- Job: right wall of a robot's watertight welded hull, holding two axles, two battery packs and a roller rail.
- Datum: ground below the robot's centre; x forward, z up, mm.
- Folded shell to weld to, outside corners: (−285, 246), (−390, 207), (−390, 104), (−348, 60), (348, 60), (400, 104), (400, 207), (378, 246); bends R10.
- Deck rim: 6 mm thick, welded on along the top edge at z 246.
- Fixed axle carrier at (−310, 124): 78 spigot, 110 flange, six M6 on radius 49.
- Sliding carrier, z 124, x 308 to 320: 70 spigot, flange 112 × 113; four M6 at x 314 ± 35, z 124 ± 48.
- Packs: M6 at z 162, x ±12.5 and ±172.5; 6 mm pins at z 123, x ±32.5 and ±152.5; M22 connectors at (62.5, 184), (−122.5, 184).
- Rail: M6 at z 88, x ±55 and ±165. Gearbox anchor: M8 at (195, 220).
- Landing: 3 kN on either axle, 108 mm outboard.
- Yearly need: 60.

The plate is laser-cut from 5052-H32, which welds to the folded shell. It is 6 mm thick, so the rail's M6 screws get a thread as long as their diameter and the pack pins a firm seat.

Most of the field between those points carries little, so eight pockets are milled 3.5 mm deep from inside, two of them each from a pair of overlapping rectangles. They leave 2.5 mm and save about 0.5 kg. The outside stays flat for sealing.

Welding pulls the plate out of true. The fixed carrier's 78 mm bore and both seats are therefore machined afterwards, with the seats faced 0.5 mm deep. The sliding carrier gets a slot 70 mm wide and 82 long, which is its spigot plus 12 mm of travel.

Screws that are turned in service go into sealed press-in nuts, in fourteen 9 mm holes, so none of their threads opens into the hull.

CAD program (build123d, mm):

```python
"""Right side plate, drawn flat: x is forward and y is height above the ground, the brief's z; z = 0 is the inner face, and z points outward."""

from math import cos, pi, radians, sin
from types import SimpleNamespace as Sizes
from build123d import *

EDGE = 0.5  # lead-in chamfer
SEAT = 0.02
SEALED_NUTS = {3: (5.5, 3, 8, 4), 6: (9, 3.8, 12, 5)}
TRACK_PITCH, WHEEL_TEETH, TIP_TEETH = 40, 18, 9
WHEELBASE = 620
CORD_R, TIP_CORD_R = (teeth * TRACK_PITCH / (2 * pi) for teeth in (WHEEL_TEETH, TIP_TEETH))
BAND_OUT = 2.4
CLEAT_H = 7
AXLE_X, AXLE_Z = WHEELBASE / 2, CORD_R + BAND_OUT + CLEAT_H
RAIL_BOLT_Z = 88
RAIL_BOLT_PITCH = 110
SIDE_T = 6
BELLY_T = 4
BELLY_BEND = 6
FLOOR_Z = 60
DECK_Z = 258
DECK_T = 6
RIM_T = 6
RIM_Z = DECK_Z - DECK_T - RIM_T
NOSE_X, TAIL_X, DECK_FRONT, DECK_REAR, FLOOR_X, CHIN_Z, BROW_Z = 400, -390, 378, -285, 348, 104, 207
HULL_LINE = ((DECK_REAR, RIM_Z), (TAIL_X, BROW_Z), (TAIL_X, CHIN_Z), (-FLOOR_X, FLOOR_Z), (FLOOR_X, FLOOR_Z), (NOSE_X, CHIN_Z), (NOSE_X, BROW_Z), (DECK_FRONT, RIM_Z))
SIDE_POCKET_DEEP, SPOT_DEEP = 3.5, 0.5
SIDE_POCKETS = [(0, 221, 360, 30), (0, 94, 84, 44), (290, 217, 156, 38), (-262, 208, 100, 36),  # middle, length and height
                *[(end * x, z, length, height) for end in (1, -1) for x, z, length, height in ((92, 150, 136, 32), (105, 97, 74, 50), (214, 139, 60, 134))]]
POD_X = 92.5
POD_Z = 162
PACK_BOLT_X = 80
DOCK = Sizes(at=(-30, 22), depth=18, flange_d=28, flange_t=3, nose_d=18, nose_l=13, flat=2, play=0.6, gasket_d=42)  # a pack's connector
PACK_PIN = (6, 30)
PACK_PIN_AT = (60, -39)
PANEL_THREAD = 22
PANEL_HOLE = 0.3
CARRIER_D = 78
CARRIER_FLANGE_D = 110
CARRIER_BOLT_R = 49
CARRIER_BOLTS = 6
CARRIER_BODY_D = 70
SLIDE = Sizes(back=2, out=10, d=112, width=98, t=10, corner=8, blend=10, ring=97, bolt=(35, 48), washer=(6.4, 12, 1.6), jack_z=5.5, jack_deep=21)
SLIDE_TRAVEL, SLIDE_MIDDLE = SLIDE.back + SLIDE.out, (SLIDE.out - SLIDE.back) / 2
TORQUE_ARM = Sizes(length=150, angle=140, t=5, end_r=15, window_d=38)
DOWN = (Align.CENTER, Align.CENTER, Align.MAX)


def polar(r, angle):
    return r * cos(radians(angle)), r * sin(radians(angle))


def ring_of(r, angles):
    """Places on a bolt circle: a count, evenly spaced, or the angles themselves."""
    angles = [360 * i / angles for i in range(angles)] if isinstance(angles, int) else angles
    return [Pos(*polar(r, a)) for a in angles]


def slot(length, width, place=Location()):
    with BuildSketch(mode=Mode.PRIVATE) as outline:
        SlotOverall(length, width)
    return place * outline.sketch


def drill(places, d, depth):
    """Holes from each place down its -z; a tapped one is drawn at its thread's size."""
    with Locations(*places):
        Cylinder(d / 2, depth, align=DOWN, mode=Mode.SUBTRACT)


def seat(places, d, depth):
    """A bore with a lead-in."""
    drill(places, d, depth)
    with Locations(*places):
        Cone(d / 2, d / 2 + EDGE, EDGE, align=DOWN, mode=Mode.SUBTRACT)


def on(face, places):
    return [face * p for p in places]


def up_at(z):
    return Pos(0, 0, z)


RAIL_BOLTS = [Pos(RAIL_BOLT_PITCH * (i - 1.5), RAIL_BOLT_Z) for i in range(4)]
POD_PLACES = [Pos(end * POD_X, POD_Z) for end in (1, -1)]
PACK_BOLTS = [Pos(end * PACK_BOLT_X, 0) for end in (1, -1)]
PACK_PINS = [Pos(end * PACK_PIN_AT[0], PACK_PIN_AT[1]) for end in (1, -1)]
CARRIER_BOLT_PLACES = ring_of(CARRIER_BOLT_R, CARRIER_BOLTS)
SLIDE_BOLTS = [Pos(SLIDE_MIDDLE + i * SLIDE.bolt[0], j * SLIDE.bolt[1]) for i in (-1, 1) for j in (-1, 1)]
ANCHOR = Pos(AXLE_X, AXLE_Z) * Pos(*polar(TORQUE_ARM.length, TORQUE_ARM.angle))


def side_nuts(end):
    """Of the drive's carrier, the idler's, and the packs; the idler is at this end."""
    idler = on(Location((end * AXLE_X, AXLE_Z), 90 - 90 * end), SLIDE_BOLTS)
    return on(Pos(-end * AXLE_X, AXLE_Z), CARRIER_BOLT_PLACES) + idler + [pod * bolt for pod in POD_PLACES for bolt in PACK_BOLTS]


def slide_seat(end):
    """The face on which the idler's carrier slides, and the slot that guides its spigot."""
    middle = Pos(end * (AXLE_X + SLIDE_MIDDLE), AXLE_Z)
    with BuildSketch(mode=Mode.PRIVATE) as face:
        RectangleRounded(SLIDE.d + SLIDE_TRAVEL + 1, SLIDE.d + 2, SLIDE.corner + 1)
    return middle * face.sketch, slot(CARRIER_BODY_D + SLIDE_TRAVEL, CARRIER_BODY_D, middle)


end = 1

with BuildPart() as plate:
    with BuildSketch() as outline:
        Polygon(*HULL_LINE, align=None)
        fillet(outline.vertices().filter_by_position(Axis.Y, 0, BROW_Z), BELLY_BEND + BELLY_T)
    extrude(amount=SIDE_T)
    with BuildSketch():
        for x, z, length, height in SIDE_POCKETS:
            with Locations((x, z)):
                RectangleRounded(length, height, 11)
    extrude(amount=SIDE_POCKET_DEEP, mode=Mode.SUBTRACT)
    face = up_at(SIDE_T)
    carrier = face * Pos(-end * AXLE_X, AXLE_Z)
    drill([carrier], CARRIER_FLANGE_D + 2, SPOT_DEEP)
    seat([carrier * up_at(-SPOT_DEEP)], CARRIER_D, SIDE_T)
    for sketch, deep in zip(slide_seat(end), (SPOT_DEEP, SIDE_T)):
        extrude(face * sketch, -deep, mode=Mode.SUBTRACT)
    drill(on(face, side_nuts(end)), SEALED_NUTS[6][0], SIDE_T)
    drill(on(face, RAIL_BOLTS), 6, SIDE_T)
    drill([face * Pos(end * ANCHOR.position.X, ANCHOR.position.Y)], 8.2, SIDE_T)
    for pod in on(face, POD_PLACES):
        drill(on(pod, PACK_PINS), PACK_PIN[0] - SEAT, SIDE_T)
        drill([pod * Pos(end * DOCK.at[0], DOCK.at[1])], PANEL_THREAD + PANEL_HOLE, SIDE_T)  # for the pack's connector

result = plate.part
```
